- Keeps showers and blown dust out of a sheet-metal sensor box under a drone, at the joint between roof and walls.
- The walls' top edges form a rectangle, 86 x 252 mm outside, with 2.7 mm corner radii. Inside they leave 83.6 x 246.8 mm.
- All walls are 1.2 mm sheet. The end walls are single, but within 15 mm of each corner a second sheet laps them outside, with 0.2 mm between.
- A folded lid, 83.1 x 246.3 mm, lies under the roof, inside the walls. Four screws, 45 mm fore and aft of the middle, hold both up against the drone's beams.
- The flat roof is 89 x 255 mm, of 1.2 mm aluminium. The box hangs from the lid on four M3 screws, which pass sideways through 3.8 mm holes in its end walls. With the screws central in their holes, the wall edges lie 1.4 mm below the roof.
- The box comes down off the roof for service, and the seal should stay on the roof.
- 150 a year.

The seal has to close on thin sheet edges that don't line up exactly, so it should be soft and wider than they are. I cut a single ring from closed-cell foam, which takes up no water and has no joints at the corners. Laser cutting needs no tool at this volume.

The foam is 2 mm thick. In the 1.4 mm gap the edges press 0.6 mm into it, or 30 %. The box's screws have 0.4 mm of play each way in their holes, so the gap can come out at 1 to 1.8 mm, and the squeeze at 50 to 10 %. Push the box up while they are tightened, so that the gap ends at 1.4 mm or less.

On its four screws alone, the roof wouldn't keep that squeeze at its ends. The end walls press on them 79 mm past the screws that hold the roof, and 3.3 N there bends them up by 0.6 mm. A typical foam, at 40 kPa, pushes with about 5 N on the end walls' edges alone. That push fades as the roof's ends rise, so they would come to rest about 0.36 mm up, with 60 % of the squeeze lost. So I ask the roof's designer to have it glued to the lid before the ring goes on, with a thin strip of epoxy 10 mm wide along each end, just inside the lid's bend. The lid's folded sides make it over 100 times as stiff as the roof, so the same 5 N then lifts the ends by less than 0.01 mm.

Outside it measures 88.4 x 254.4 mm. That laps the walls by at least 1.2 mm all round and stays 0.3 mm inside the roof's edge. The opening is 82.6 x 245.8 mm, 0.25 mm a side smaller than the lid, so the lid centres the ring while it is glued to the roof. The strip is 2.9 mm wide along the sides and 4.3 mm at the ends, where it covers both sheets and the slit between them near the corners.

CAD program (CadQuery, mm):

```python
"""Roof gasket."""

import cadquery as cq

BOX_W = 86
BOX_L = 252
SHEET_T = 1.2
BEND_R = 1.5
BEND = BEND_R + SHEET_T
BOX_PLAY = 0.2
TUB_L = BOX_L - 2 * (SHEET_T + BOX_PLAY)
ROOF_GASKET_T = 2
ROOF_GASKET_LAP = 1.2
LID_PLAY = 0.25
LID_W, LID_L = BOX_W - 2 * (SHEET_T + LID_PLAY), TUB_L - 2 * (SHEET_T + LID_PLAY)

opening = (
    cq.Workplane("XY")
    .rect(LID_W - 2 * LID_PLAY, LID_L - 2 * LID_PLAY)
    .extrude(ROOF_GASKET_T)
    .edges("|Z")
    .fillet(0.5)
)

gasket = (
    cq.Workplane("XY")
    .rect(BOX_W + 2 * ROOF_GASKET_LAP, BOX_L + 2 * ROOF_GASKET_LAP)
    .extrude(ROOF_GASKET_T)
    .edges("|Z")
    .fillet(BEND + ROOF_GASKET_LAP)
    .cut(opening)
)

result = gasket
```
